- The lid over a cargo drone's parachute. It keeps out rain until the parachute fires, then must come away whole.
- Datum: the floor of a round well in the top cover, z = 0, on the well's axis.
- The floor has a central opening 330 mm across; the well's wall starts at radius 198.5.
- Screws with rubber washers stand in the floor; the washers reach inward to radius 189.5.
- The joint between lid and floor may take 2 mm of height.
- The parachute's container is 300 mm across and reaches z = 21. Straps 8 mm thick pass over its rim.
- Water must run off the lid into the well.
- Sun, rain, -10 to 40 °C; light enough to be thrown off.
- One to an aircraft, 120 a year.

At 120 a year a large moulding tool won't pay, so the lid is vacuum formed over a raised tool and routed round its edge. ASA stands the sun without paint, and 2.2 mm keeps it light.

The flange is 376 mm across, which leaves 1.5 mm to the rubber washers. Above it the wall starts at 366 mm and leans in 4° to leave the tool. A 14 mm radius at the shoulder keeps the sheet from thinning at a sharp corner.

The roof is part of a sphere, rising 33 mm from shoulder to crown, so water runs off. Over the container's rim about 13 mm stay free, enough for an 8 mm strap. The crown stands 58 mm above the well's floor.

The flange sits on a 2 mm ring of adhesive foam, which tears when the parachute pushes. Because of the radius inside its foot, the flange has a flat land of only about 3 mm. That helps it to let go, but its hold in wind must be tested along with the release.

The part in OpenSCAD (millimetres):

```openscad
// Dome. The well's floor, z = 0 in the brief, lies at z = 141 (WELL_Z) here.

$fn = 360;

WELL_Z = 141;
DOME_R = 183;
DOME_FLANGE_R = 188;
DOME_SHOULDER = 166;
DOME_TOP = 199;
DOME_WALL = 2.2;
DOME_TAPE = 2;
DOME_DRAFT = 4;

DOME_Z = WELL_Z + DOME_TAPE;

// Points on an arc from angle a0 to a1 in n steps, from step first on.
function arc(centre, r, a0, a1, n, first = 0) =
    [for (i = [first:n]) let (a = a0 + (a1 - a0) * i / n) centre + r * [cos(a), sin(a)]];

// Half the section of the dome on its flange; with an inset, the room inside.
module dome_body(inset) {
    rise = DOME_TOP - DOME_SHOULDER;
    wall = DOME_R - inset;
    foot = DOME_Z + DOME_WALL - inset;
    sphere_r = (pow(DOME_R, 2) + pow(rise, 2)) / (2 * rise);
    crown_r = sphere_r - inset;
    crown = [0, DOME_TOP - sphere_r];

    // The shoulder's fillet touches the drafted wall and the crown.
    shoulder_r = 14 - inset;
    reach = wall * cos(DOME_DRAFT) + (DOME_Z - crown[1]) * sin(DOME_DRAFT) - shoulder_r;
    turn = DOME_DRAFT + acos(reach / (crown_r - shoulder_r));
    shoulder = crown + (crown_r - shoulder_r) * [cos(turn), sin(turn)];

    // The foot's fillet touches the flange and the drafted wall.
    foot_r = 2 + inset;
    foot_z = foot + foot_r;
    foot_x = wall - (foot_z - DOME_Z) * tan(DOME_DRAFT) + foot_r / cos(DOME_DRAFT);

    polygon(concat(
        [
            [0, DOME_Z - inset],
            [DOME_FLANGE_R + inset, DOME_Z - inset],
            [DOME_FLANGE_R + inset, foot]
        ],
        arc([foot_x, foot_z], foot_r, 270, 180 + DOME_DRAFT, 16),
        arc(shoulder, shoulder_r, DOME_DRAFT, turn, 20),
        arc(crown, crown_r, turn, 90, 40, first = 1)
    ));
}

module dome() {
    rotate_extrude()
        difference() {
            dome_body(0);
            dome_body(DOME_WALL);
        }
}

dome();
```
